A small rocker that couples a toy robot's legs hangs under a plastic block and swings on one pin. Design that pin. Datum: the block's lower face.

1. The block has an upright bore, 2.95 mm wide and 9.6 mm long, open at both ends. The pin must stay fast in it for the toy's life.
2. The rocker is 3.6 mm thick, with a 3.1 mm bore, and swings ±5°. It needs 0.2 mm of play in height and must not drop off.
3. About 2 mm is free below the rocker.
4. Worst load: both ends of the rocker pushed the same way with 169 N each, so 338 N across the pin at the rocker's mid-height.
5. It goes in from below, in one push.
6. 200,000 a year.

The pin is a cantilever: 338 N acts 1.9 mm below the block, which makes 642 N mm. At 3 mm diameter that is 242 MPa, fair for steel that has been worked cold. At 2.5 mm it would be 418 MPa, and the pin would bend.

A headed pin needs no second fastener. The head is 5 mm wide and 1.1 mm high, fits the free space below and carries the rocker. The shank is 12 mm long: 3.8 mm for rocker and play, and 8.2 mm in the block. A knurl rolled on that upper part bites into the plastic, while the length inside the rocker stays smooth. Rolling raises the knurl above the shank, and it must first pass the rocker's 3.1 mm bore, so it may measure 3.05 mm at most over its crests. That is still 0.1 mm more than the block's bore. The tip is chamfered by 0.3 mm to find the bore.

Nothing on the pin itself ends the push: driven home, its head would clamp the rocker against the block. So I give the press a stop: a peg, 2.5 mm wide, that stands 1.4 mm into the bore's upper end while the block rests on that end. The tip meets it with 8.2 mm in the block, and the rocker keeps its 0.2 mm of play. The peg is part of the press, so the model below has only the pin.

I have it headed from wire in one blow. Turning it from 5 mm bar would cut most of the metal away.

The model, in CadQuery:

```python
"""Rocker pin. The rocker's pivot, knurled where it sits in the block; the knurl is not drawn.
A peg in the press ends the push with 8.2 mm in the block."""

import cadquery as cq

ROCKER_PIN_D, ROCKER_PIN_L, ROCKER_HEAD_D, ROCKER_HEAD_H = 3, 12, 5, 1.1

# z counts from the head's bearing face.
head = cq.Workplane("XY").circle(ROCKER_HEAD_D / 2).extrude(-ROCKER_HEAD_H).faces("<Z").edges().chamfer(0.3)
pin = cq.Workplane("XY").circle(ROCKER_PIN_D / 2).extrude(ROCKER_PIN_L).faces(">Z").edges().chamfer(0.1 * ROCKER_PIN_D)

result = head.union(pin)
```
